- Joins a tension screw to the end of a thin strap.
- Strap: stainless steel 316, 25 mm wide and 0.8 mm thick, with a straight end at least 35 mm long.
- Screw: M8 socket head, 13 mm across its head. It runs parallel to the strap's length, on the strap's outer side, and its axis may stand at most 10 mm off the strap's face.
- The strap is drawn to 2.8 kN, and this part has to pass all of it on to the strap. At that pull the part's lower end lands on a fixed flat seat, level with the strap's end: the frame at one end of the strap, a spacer tube of 14 mm with a 9 mm bore at the other. The screw is then tightened against that seat.
- Seawater, permanently wet, with no later access for paint.
- 24 a year, two on each strap.

What the screw needs is a seat for its head and a straight way through. What the strap needs is a long joint, since it is only 0.8 mm thick. A piece of tube laid along the strap gives both.

The tube is 14 mm across with a 2.5 mm wall. The 13 mm head bears fully on its end, and the 9 mm bore leaves the M8 screw 0.5 mm of play all round. An M8 screw of A4-70, tightened to 70% of its yield, pushes with 0.7 × 450 × 36.6 = 11,500 N. Under the head that is 11,500 / 69 mm² = 167 MPa, below the 205 MPa at which 316 yields.

The screw's axis stands 7 mm off the strap's face, 7.4 mm off its middle, so the pull twists the sleeve with 2,800 × 7.4 = 21 N m. The strap can't hold that, as it yields at 205 × 25 × 0.8² / 6 = 550 N mm, or 0.55 N m. The sleeve's foot holds it: the screw presses it on its seat with 11,500 - 2,800 = 8,700 N, and the twist moves that force only 2.4 mm off the axis, well inside the foot's radius of 7 mm. So the screw must always be tightened until the foot is clamped.

At 25 mm long it can be welded along both flanks. With a throat as thin as the strap, that is 2,800 / (2 × 25 × 0.8) = 70 MPa.

It is 316 like the strap, so the two weld without trouble and are passivated together. The pieces are sawn from stock tube.

CAD program (build123d, mm):

```python
"""Band sleeve."""

from build123d import *

SLEEVE_D = 14
SLEEVE_WALL = 2.5
SLEEVE_LENGTH = 25


def disc(d, z0, z1, centre=(0, 0), mode=Mode.ADD):
    with Locations((*centre, (z0 + z1) / 2)):
        Cylinder(d / 2, abs(z1 - z0), mode=mode)


def hollow(d, z0, z1, centre=(0, 0)):
    disc(d, z0, z1, centre, Mode.SUBTRACT)


bore = SLEEVE_D - 2 * SLEEVE_WALL
d = SLEEVE_D
width = SLEEVE_LENGTH

with BuildPart() as ring:
    disc(d, 0, width)
    hollow(bore, 0, width)

result = ring.part
```
